- Encloses the outgoing terminals of a 250 A, 415 V switch and keeps its three phases apart.
- Datum: the mounting plane, at the middle of the switch's upper end; y away from the switch, z to the front.
- Switch: 105 wide and 70 high; its raised nose starts at y = -35.5.
- Three bars, 20 wide at 35 centres, run from the terminals, where their undersides are at z = 30, to a busbar housing that starts at y = 45. There their front faces are at z = 51.
- The bars are bolted before this part is fitted from the front.
- A steel cover lies at z = 80.8.
- Warm; arc gases may pass. It must not feed a flame.
- 3,000 boards a year, one in each.

The bars are in place first, so the part must drop over them. It is a hood, open below and towards the switch, injection moulded in flame-retardant polycarbonate with 2.5 mm walls and 1 degree of draft.

It is 114 wide and 73 high, which clears the switch by 2 mm a side at the base, 0.8 mm a side at the top and 0.5 mm above, and stays 7.8 under the steel cover. It laps the switch by 26 at the base and 22 at the top, where it stops 13 short of the nose.

The end wall stands at y = 44.5, 0.5 from the housing, with three gates open at the bottom so that they pass over the bars. They are 28 wide below and taper to 22 at a height of 56, 5 above the bars.

Two barriers, 3.2 thick at the root, hang between the phases to z = 15, well below the bars. Two ears take M4 screws outside the live space.

The part in build123d (millimetres):

```python
"""Terminal shroud."""

from build123d import *

WALL = 2.5
CORNER_R = WALL / 2
PHASE_PITCH = 35
PHASES = (-PHASE_PITCH, 0, PHASE_PITCH)
SHROUD_W, SHROUD_L, SHROUD_LAP, SHROUD_H, NOTCH_H = 114, 45, 26, 73, 56
SHROUD_END = SHROUD_L - 0.5
EAR = 14
SIDES = (-1, 1)


def grid(pitch, nx=2, ny=2, at=(0, 0)):
    return [(at[0] + (i - (nx - 1) / 2) * pitch[0], at[1] + (j - (ny - 1) / 2) * pitch[1]) for i in range(nx) for j in range(ny)]


def drafted(width, length, z0, z1, at=(0, 0), draft=1, corner=0):
    """A block that narrows from z0 to z1."""
    with BuildPart() as block:
        with BuildSketch():
            RectangleRounded(width, length, corner) if corner else Rectangle(width, length)
        extrude(amount=abs(z1 - z0), taper=draft)
    return Location((*at, z0), (180 * (z1 < z0), 0, 0)) * block.part


def circles(*patterns):
    """A sketch of holes; each pattern is a diameter and its places."""
    with BuildSketch() as holes:
        for d, places in patterns:
            with Locations(*places):
                Circle(d / 2)
    return holes.sketch


def edges_at(part, z):
    """The edges that lie level at one height."""
    return part.edges().filter_by(lambda edge: all(abs((edge @ u).Z - z) < 0.001 for u in (0, 0.5, 1)))


def hood_block(width, start, end, height, inset):
    """The outside of a hood or, inset by a wall, its inside. The open side leans back."""
    with BuildPart() as block:
        add(drafted(width - 2 * inset, 4 * end, 0, height - inset, at=(0, -end - inset)))
        fillet(block.edges().filter_by_position(Axis.Z, WALL, height + WALL), CORNER_R + WALL - inset)
        add(drafted(2 * width, 4 * end, 0, height, at=(0, start + 2 * end), draft=3), mode=Mode.INTERSECT)
    return block.part


def hood(width, start, end, height, barriers=0):
    """A moulded hood on two ears, open at y = start and shut at y = end. Its phase barriers hang down to the height barriers."""
    with BuildPart() as room:
        add(hood_block(width, start, end, height, WALL))
        if barriers:
            add([drafted(3.2, 2 * end, height - WALL, barriers, at=(s * PHASE_PITCH / 2, end + 0.3)) for s in SIDES], mode=Mode.SUBTRACT)
            roots = [edge for axis in (Axis.Y, Axis.Z) for edge in room.faces().sort_by(axis)[-1].edges()]
            fillet([edge for edge in roots if 0.5 < abs(abs(edge.center().X) - PHASE_PITCH / 2) < WALL], CORNER_R)
    with BuildPart() as part:
        add(hood_block(width, start, end, height, 0))
        with BuildSketch(Pos(0, end / 2)):
            RectangleRounded(width + 2 * EAR, 12, 3)
            add(circles((4.8, grid((width + EAR, 0), 2, 1))), mode=Mode.SUBTRACT)
        extrude(amount=WALL)
        fillet(edges_at(part, WALL).filter_by(Edge.is_interior), CORNER_R)
        add(room.part, mode=Mode.SUBTRACT)
    return part.part


def shroud_gates():
    """A gate for each phase bar. The busbar housing covers them from z = 28 up; below, they open under the steel tray that it stands on."""
    with BuildPart() as gates:
        with BuildSketch(Plane.XZ.offset(-SHROUD_L)):
            with Locations(*[(x, 0) for x in PHASES]):
                Trapezoid(28, NOTCH_H, 87, align=(Align.CENTER, Align.MIN))
        extrude(amount=2 * WALL, both=True)
    return gates.part


with BuildPart() as shroud:
    add(hood(SHROUD_W, -SHROUD_LAP, SHROUD_END, SHROUD_H, barriers=15))
    add(shroud_gates(), mode=Mode.SUBTRACT)

result = shroud.part
```
